This part closes the front of a 16 mm air cylinder, guides the rod and stops the piston. All depths are from the body's front face, and nothing may stand ahead of it.

The body offers an 18.04 mm seat down to 4.5 mm, then a 16.04 mm bore; coating takes up to 0.04 mm off both. A retaining ring holds the part from the front, its back at 2.5 mm. While the ring is being fitted, its lugs leave a circle of about 10.4 mm. The piston's 12.5 mm pad must stop at 8.3 mm, where a 1.2 mm air hole is centred in the bore wall and has to stay open.

The rod is 7.98 mm, with spanner flats that reach 1.2 mm deep when it is in. Seal it with an 8 x 12 x 2.2 mm U-ring, and the bore with a 14 x 1 mm O-ring. The air is not oiled; the rod runs in lithium grease, put in at assembly. The piston pushes with 201 N, 302 N at proof. Quantity: 60,000 a year.

The rod needs as long a guide as the depth allows. I run a 9.6 mm nose forward through the retaining ring, to 0.3 mm below the front face, which makes the part 8 mm long. The lugs pass over the nose.

It is turned from 6061-T6 and anodised, so the rod runs directly on the hard coat and needs no bush. The guide bore, both outer seats and both grooves are cut in one chucking, because a guide out of line with the seats would bind the rod.

The 2.5 mm rod-seal groove starts at 4 mm depth, well behind the flats. It is closed on both sides, so the U-ring is folded in past a chamfered edge. The O-ring groove partly overlaps it, with 1.2 mm of metal between their floors. A 1.8 mm flange carries the piston's push to the ring. The rear outer edge has a 0.6 mm chamfer, which keeps the air hole open.

The part in FreeCAD (millimetres):

```python
"""Collar, along X, with its rear towards +X.

x = 0 is the front of its nose, 0.3 mm below the body's front face. Names that end in _X are depths from the body's front face.
"""

import FreeCAD as App
import Part
from FreeCAD import Vector

BORE = 16
ROD_SIZE = 8
EDGE_BREAK = 0.2
LEAD_IN = 0.3  # chamfer where one piece enters another
COAT_ROOM = 0.04  # bores are finished this much over, and lie in H8 once hard anodised
SEAT_D = 18
RING_X = 1.5
AIR_HOLE_D = 1.2
RING_THICKNESS = 1
COLLAR_LENGTH, FLANGE_LENGTH = 5.8, 1.8
NOSE_D, NOSE_LENGTH = 9.6, 2.2  # the lugs of the closed retaining ring pass over it
COLLAR_PLAY = 0.08
GUIDE_D = ROD_SIZE + COAT_ROOM
ROD_GROOVE_D, ROD_GROOVE_WIDTH, ROD_GROOVE_X = 12, 2.5, 4
GASKET_GROOVE_D, GASKET_GROOVE_WIDTH, GASKET_GROOVE_X = 14.4, 1.3, 5.6
FLANGE_X = RING_X + RING_THICKNESS
COLLAR_X = FLANGE_X - NOSE_LENGTH

length, spigot_d = NOSE_LENGTH + COLLAR_LENGTH, BORE - COLLAR_PLAY
flange_d, flange_end = SEAT_D - COLLAR_PLAY, NOSE_LENGTH + FLANGE_LENGTH
rod_groove = ROD_GROOVE_X - COLLAR_X
rod_groove_end = rod_groove + ROD_GROOVE_WIDTH
gasket_groove = GASKET_GROOVE_X - COLLAR_X
gasket_groove_end = gasket_groove + GASKET_GROOVE_WIDTH
spigot_chamfer = AIR_HOLE_D / 2  # leaves the front air hole open

# Half section about X, as (x, radius)
half = [
    # nose
    (0, GUIDE_D / 2 + EDGE_BREAK),
    (0, NOSE_D / 2 - EDGE_BREAK),
    (EDGE_BREAK, NOSE_D / 2),
    (NOSE_LENGTH, NOSE_D / 2),
    # flange
    (NOSE_LENGTH, flange_d / 2 - EDGE_BREAK),
    (NOSE_LENGTH + EDGE_BREAK, flange_d / 2),
    (flange_end - EDGE_BREAK, flange_d / 2),
    (flange_end, flange_d / 2 - EDGE_BREAK),
    # spigot with the gasket groove
    (flange_end, spigot_d / 2),
    (gasket_groove, spigot_d / 2),
    (gasket_groove, GASKET_GROOVE_D / 2),
    (gasket_groove_end, GASKET_GROOVE_D / 2),
    (gasket_groove_end, spigot_d / 2),
    (length - spigot_chamfer, spigot_d / 2),
    (length, spigot_d / 2 - spigot_chamfer),
    # guide bore with the rod groove
    (length, GUIDE_D / 2 + LEAD_IN),
    (length - LEAD_IN, GUIDE_D / 2),
    (rod_groove_end + EDGE_BREAK, GUIDE_D / 2),  # the folded rod seal passes this edge
    (rod_groove_end, GUIDE_D / 2 + EDGE_BREAK),
    (rod_groove_end, ROD_GROOVE_D / 2),
    (rod_groove, ROD_GROOVE_D / 2),
    (rod_groove, GUIDE_D / 2),
    (EDGE_BREAK, GUIDE_D / 2),
]
points = [Vector(x, r, 0) for x, r in half]
profile = Part.Face(Part.makePolygon(points + points[:1]))
collar = profile.revolve(Vector(0, 0, 0), Vector(1, 0, 0), 360)

result = collar
Part.show(result)
```
